At the stern of a small underwater vehicle, this part joins two frame fittings and carries two propeller units above them. Measured from the middle of its foot, the fittings' shoulders stand 57 mm to each side; they are 42.2 mm across, with spigots 35.1 x 16 mm and a tongue 6.15 mm wide and 6 mm long underneath. On a parallel line 81 mm higher, the propeller units' shoulders stand 75 mm to each side. Each unit enters with a 35 mm spigot 14 mm long, whose groove on top, 3 mm wide and 1.2 mm deep, lets air out past the shoulder, and a flooded 28 mm motor that reaches 55 mm in, and takes one M4 countersunk screw from astern, 7 mm in from its shoulder. Two 4 mm motor cables rise side by side 26.5 mm astern of the foot's axis. Each unit pushes 14 N fore or aft, and someone may lift the vehicle with 100 N at 157 mm from the middle. Below the upper line the part should add buoyancy, down to 10 m. We need 25 a year.

Three tubes meet here, and the lower ones must be a closed float while the upper one floods. Sintered PA12 makes that in one piece without a tool.

Foot and cross tube are 42.2 mm outside and 35 mm inside. The foot's room runs up the upright and ends at the cross tube's wall, so powder comes out and foam goes in through the foot's open ends. A 100 N lift at 157 mm bends the cross tube beside the upright with 13.6 N m, about 3.5 MPa.

All four ends are bored to 35.4 mm, 16.5 mm deep. Only the foot's ends have notches, for the tongues; screws fix the propeller units. An eye 30 mm up guides both cables to a 12 mm hole with a chamfered edge, midway between the motors. Two 6 mm holes under the cross tube, clear of the upright, let it drain.

The model, in CadQuery:

```python
"""Mast."""

import cadquery as cq

PIPE_D, PIPE_WALL = 42.2, 3.6  # the size of 1 1/4 inch schedule 40 pipe
PIPE_BORE = PIPE_D - 2 * PIPE_WALL
RAIL_X = 80
STUB = 23  # from a fitting's centre to its shoulder
PIPE_SEAT, PIPE_SEAT_L = 35.4, 16.5  # the seat for a spigot, in all four ends
NOTCH_W = 6.35
NOTCH_L = 7
WAY_W = 10
WAY_H = 5.2
WAY_WALL = 1.6
WAY_EYE = 6
MAST_EYE = 30
WAY_OFF = 26.5
MAST_HOLE = 12
CENTRE_L = 2 * (RAIL_X - STUB)
MAST_H = 81
STERN_X = 120
CAP_IN = -45
LEG_SCREW = -52
DRAIN_D = 6
DRAIN_AT = 28
CLEAR = {2: 2.4, 3: 3.4, 4: 4.5, 5: 5.5, 10: 10.2}
SINK = {3: 6.72, 4: 8.96}  # ISO 10642 heads
SINK_BELOW = 0.5  # of a countersunk head under a pipe's crown


def rod(d, length, z):
    """A round bar along x, centred over the origin at height z."""
    return cq.Workplane("YZ", origin=(-length / 2, 0, z)).circle(d / 2).extrude(length)


def cable_way(wall=0):
    """The slot that a pair of motor cables passes, or the wall round it."""
    return (
        cq.Workplane("XY", origin=(0, WAY_OFF, MAST_EYE - WAY_EYE / 2))
        .slot2D(WAY_W + 2 * wall, WAY_H + 2 * wall)
        .extrude(WAY_EYE)
    )


def mast_room(length):
    """The inside of the mast's foot and upright. The cross tube's wall closes it above."""
    upright = cq.Workplane("XY").circle(PIPE_BORE / 2 - 0.1).extrude(MAST_H)
    return rod(PIPE_BORE, length, 0).union(upright).cut(rod(PIPE_D, PIPE_D, MAST_H))


top = STERN_X + CAP_IN
mast = (
    rod(PIPE_D, CENTRE_L, 0)
    .union(rod(PIPE_D, 2 * top, MAST_H))
    .union(cq.Workplane("XY").circle(PIPE_D / 2 - 0.1).extrude(MAST_H))
    .union(
        cq.Workplane("XY", origin=(0, 0, MAST_EYE))
        .box(WAY_W, WAY_OFF, WAY_EYE, centered=(True, False, True))
    )
    .union(cable_way(WAY_WALL))
    .cut(cable_way())
    .cut(mast_room(CENTRE_L))
    .cut(rod(PIPE_BORE, 2 * top, MAST_H))
)

# the cables' hole into the cross tube, with its lead-in
mast = (
    mast.copyWorkplane(cq.Workplane("ZX", origin=(0, PIPE_D / 2, MAST_H - 1)))
    .pushPoints([(0, 0)])
    .cskHole(MAST_HOLE, MAST_HOLE + 2, 90, depth=PIPE_D / 2)
)

# in each pipe's end: the seat for a spigot, with its lead-in
for side, plane in ((1, "YZ"), (-1, "ZY")):
    for x, z in ((CENTRE_L / 2, 0), (top, MAST_H)):
        mast = (
            mast.copyWorkplane(cq.Workplane(plane, origin=(side * x, 0, z)))
            .pushPoints([(0, 0)])
            .cskHole(PIPE_SEAT, PIPE_SEAT + 1, 90, depth=PIPE_SEAT_L)
        )

# under the foot's shoulders: the notches for the fittings' round-nosed tongues
mast = mast.cut(
    cq.Workplane("XY", origin=(0, 0, -PIPE_D / 2))
    .pushPoints([(-CENTRE_L / 2, 0), (CENTRE_L / 2, 0)])
    .slot2D(2 * NOTCH_L, NOTCH_W)
    .extrude(PIPE_WALL + 1)
)

# the countersunk holes of the screws that hold the thrusters
screw_x = STERN_X + LEG_SCREW
mast = (
    mast.copyWorkplane(cq.Workplane("ZX", origin=(0, PIPE_D / 2, MAST_H)))
    .pushPoints([(0, screw_x), (0, -screw_x)])
    .cskHole(CLEAR[4], SINK[4] + 2 * SINK_BELOW, 90, depth=PIPE_WALL + 1)
)

# the drains
mast = (
    mast.copyWorkplane(cq.Workplane("XY", origin=(0, 0, MAST_H - PIPE_BORE / 2 + 1)))
    .pushPoints([(DRAIN_AT, 0), (-DRAIN_AT, 0)])
    .hole(DRAIN_D, PIPE_WALL + 2)
)

result = mast
```
